This sheet is the upper slide of a magnetic chip conveyor: magnet bars beneath it draw wet chips and parts up to 1 kg up a 60 degree slope and over a crown, then turn away so that the work drops into a hopper, and the sheet must also keep coolant out of the box below. With x from the machine's tail edge and heights from the floor, it continues a 2.5 thick stainless sheet at x 868, height 462, and follows flanges shaped for a top surface of radius 508 with its crown at 1283, then 101.6 about the head shaft at x 1824, height 1135, and down to a lip at 978. The walls are 229 apart inside and the flanges 279.4 wide overall; bars run 3.5 below the sheet on the slope, their corners sweep a 95 radius about the shaft, a hand may press with 200 N, and 150 are needed a year.

Wet parts cling to smooth sheet, and here they must slide up a steep slope and then let go. I use pattern-rolled 304, whose dimples break the contact. They come with the stock, so the sheet is drawn smooth, over their tops. The steel isn't magnetic and bears coolant.

At 2.5 mm it matches the sheet that it is butt welded to. A 200 N hand dishes it by 0.017 x 200 x 229² / 286,000 = 0.6, well inside the 3.5 gap.

One laser-cut blank is rolled to 508 over the crown and 101.6 at the nose. The nose is concentric with the head shaft, which leaves the bars' corners about 4. Beyond it the face leans back under the nose by 18.5 degrees, so work falls free.

Thirty 7 holes take M6 screws, four of them across the lip. They are closest at the nose, where the sheet is bent most tightly. The last 8 stand past the flange as a drip edge.

CAD program (OpenSCAD, mm):

```openscad
// Upper bed. One sheet of pattern-rolled stock, dimpled from edge to edge and down to the lip, so that wet work doesn't cling and coolant runs back.
// It is butt welded to the lower bed and ground flush. The dimples come with the stock: the sheet is drawn smooth, over their tops.
// The seam's top edge lies on the origin, and the slope along x. In the machine that edge is at x 868, height 462, and the sheet is turned up by 60 degrees about it

$fn = 96;
eps = 0.01;
ARC_STEP = 0.5;  // degrees between the points of a rolled curve

SIDES = [-1, 1];
BED_W = 279.4;
BED_T = 2.5;
INFEED_Z = 140;
CROWN_Z = 1283;
LIP_Z = 978;
TAIL_WALL_X = 25;
INFEED_L = 394;
// degrees: the rise, the fall past the crown, the lip's lean
INCLINE = 60;
DROOP = 27;
UNDERCUT = 18.5;
LOWER_R = 457;
UPPER_R = 508;
NOSE_R = 101.6;
NOSE_FLAT = 4;  // between the two rolled radii
BED_SEAM = 1005;  // along the bed: plain sheet below, pattern-rolled sheet above
BOLT_HOLE = 7;
LIP_BOLT_BACK = 20;
LIP_BOLT_COUNT = 4;
GUIDE_END = 25;
INCLINE_GUIDE_L = 783;
INCLINE_BOLTS = 4;
BODY_W = 235;

function arc_length(r, angle) = r * angle * PI / 180;

INCLINE_L = (CROWN_Z - INFEED_Z - (LOWER_R + UPPER_R) * (1 - cos(INCLINE))) / sin(INCLINE);
FACE_L = (CROWN_Z - LIP_Z - UPPER_R * (1 - cos(DROOP)) - NOSE_FLAT * sin(DROOP)
          - NOSE_R * (cos(DROOP) + sin(UNDERCUT))) / cos(UNDERCUT);
CURVE_S = TAIL_WALL_X + INFEED_L;
INCLINE_S = CURVE_S + arc_length(LOWER_R, INCLINE);
NECK_S = INCLINE_S + INCLINE_L;

// The line of the sheet in the side view, from the seam to the lip.
// A leg is its length and the degrees turned to the left.
LEGS = [
    [NECK_S - BED_SEAM, 0],
    [arc_length(UPPER_R, INCLINE + DROOP), -INCLINE - DROOP],
    [NOSE_FLAT, 0],
    [arc_length(NOSE_R, 90 + UNDERCUT - DROOP), DROOP - 90 - UNDERCUT],
    [FACE_L, 0]
];

function mark(i) = i == 0 ? 0 : mark(i - 1) + LEGS[i - 1][0];

LIP_S = BED_SEAM + mark(len(LEGS));

WALL_Y = BODY_W / 2;
FLANGE_W = (BED_W - BODY_W) / 2;
BOLT_Y = WALL_Y + FLANGE_W / 2;
INCLINE_SS = [for (k = [0 : INCLINE_BOLTS - 1])
    INCLINE_S + GUIDE_END + k * (INCLINE_GUIDE_L - 2 * GUIDE_END) / (INCLINE_BOLTS - 1)];
HEAD_SS = [1715, 1860, 2005, 2150, 2330, 2412, 2465, 2522, 2566, 2636];
BOLT_SS = concat(INCLINE_SS, HEAD_SS);
SIDE_BOLTS = [for (s = BOLT_SS, side = SIDES) [s, side * BOLT_Y]];
LIP_BOLTS = [for (k = [0 : LIP_BOLT_COUNT - 1])
    [LIP_S - LIP_BOLT_BACK, BOLT_Y * (2 * k / (LIP_BOLT_COUNT - 1) - 1)]];
BED_BOLTS = concat(SIDE_BOLTS, LIP_BOLTS);

// x, z and heading after a run from p that turns steadily
function advance(p, run, turn) =
    let (a = p[2])
    turn == 0
        ? [p[0] + run * cos(a), p[1] + run * sin(a), a]
        : let (r = run / (turn * PI / 180))
          [p[0] + r * (sin(a + turn) - sin(a)), p[1] - r * (cos(a + turn) - cos(a)), a + turn];

// x, z and heading at s along the line
function pose(s, i = 0, p = [0, 0, 0]) =
    let (
        leg = LEGS[i],
        run = min(s, leg[0]),
        q = advance(p, run, leg[1] * run / leg[0])
    )
    s <= leg[0] || i == len(LEGS) - 1 ? q : pose(s - run, i + 1, q);

// A point at s along the line, rise to its left
function point(s, rise = 0) =
    let (p = pose(s))
    [p[0] - rise * sin(p[2]), p[1] + rise * cos(p[2])];

// A place on the line: x along it, z to its left
module seat(s, y = 0, rise = 0) {
    p = point(s, rise);
    translate([p[0], y, p[1]])
        rotate([0, -pose(s)[2], 0])
            children();
}

// The section of a sheet that follows the line between two rises
module band(low, high) {
    stations = concat([0], [
        for (i = [0 : len(LEGS) - 1])
            let (n = max(1, ceil(abs(LEGS[i][1]) / ARC_STEP)))
            for (k = [1 : n]) mark(i) + LEGS[i][0] * k / n
    ]);
    last = len(stations) - 1;
    polygon(concat(
        [for (s = stations) point(s, low)],
        [for (i = [last : -1 : 0]) point(stations[i], high)]
    ));
}

difference() {
    rotate([90, 0, 0])
        linear_extrude(height = BED_W, center = true)
            band(-BED_T, 0);

    for (bolt = BED_BOLTS)
        if (bolt[0] > BED_SEAM && bolt[0] < LIP_S)
            seat(bolt[0] - BED_SEAM, bolt[1], -BED_T)
                cylinder(d = BOLT_HOLE, h = 4 * BED_T + eps, center = true);
}
```
